- Job: end a glass-epoxy insulator rod in metal, so that a contact arm can be bolted to it. Part of a 35 kV outdoor fuse cutout.
- Datum: the outer end face, on the rod's axis.
- Rod: 29.7 mm diameter, ending 20 mm inside the end face.
- Arm: flat steel with an eye of 60 mm, lying on the end face. Four M8 bolts on a 20 mm radius, at 90 degrees, enter 9 mm deep.
- Silicone is moulded over the fitting afterwards. Its outside is 58 mm over the last 22 mm and 48 mm further in. The end face stays bare, and no rubber may reach the threads.
- The earthed sleeve begins 320 mm inside the end face; insulation needs the length between.
- Loads: 250 N outward lead pull; contact thrust of 78 N at 264 mm from the axis; 300 N closing blow across it.
- Two per cutout, 6,000 a year.

A round part with a bore and a bolt circle is a lathe job. Mild steel S235 suits it because the barrel must be squeezed onto the rod without cracking.

The barrel is 40 mm outside with a 30 mm bore, 34 mm deep. The rod slides in with 0.3 mm to spare, and a 5 mm wall is left to crimp. Total length is 54 mm, which leaves 266 mm to the earthed sleeve.

The head is 54 mm across, so 2 mm of silicone fits over it. It is 20 mm thick because the tapped holes must stay blind: threads run 11.5 mm deep for bolts that enter 9 mm, the drill goes to 15 mm, and 5 mm of solid steel remains. Drilled through, the holes would run into the barrel's wall.

The contact thrust tips the arm about the far rim of the end face. Even if one bolt held it, 46 mm from that rim, it would carry 78 N × 290 mm / 46 mm = 490 N, which is light for M8. The steel is galvanised, with the threads masked.

The part in CadQuery (millimetres):

```python
"""End fitting."""

import cadquery as cq

TAP_DRILL, RUN_OUT = {4: 3.3, 5: 4.2, 6: 5, 8: 6.8}, 3.5
EDGE = 1
BARREL_BORE = 30
BARREL_D = 40
FITTING_D, FITTING_HEAD, FITTING_L = 54, 20, 54
BOLT_R, TAP_DEPTH = 20, 11.5


result = (
    cq.Workplane("YZ")
    .circle(FITTING_D / 2)
    .extrude(-FITTING_HEAD)
    .faces("<X")
    .workplane()
    .circle(BARREL_D / 2)
    .extrude(FITTING_L - FITTING_HEAD)
    .faces("<X or >X")
    .edges()
    .chamfer(EDGE)
    .faces("<X")
    .workplane()
    .hole(BARREL_BORE, FITTING_L - FITTING_HEAD)
    .faces(">X")
    .workplane(origin=(0, 0, 0))
    .polarArray(BOLT_R, 0, 360, 4)
    .cboreHole(TAP_DRILL[8], 8, TAP_DEPTH, TAP_DEPTH + RUN_OUT)
)
```
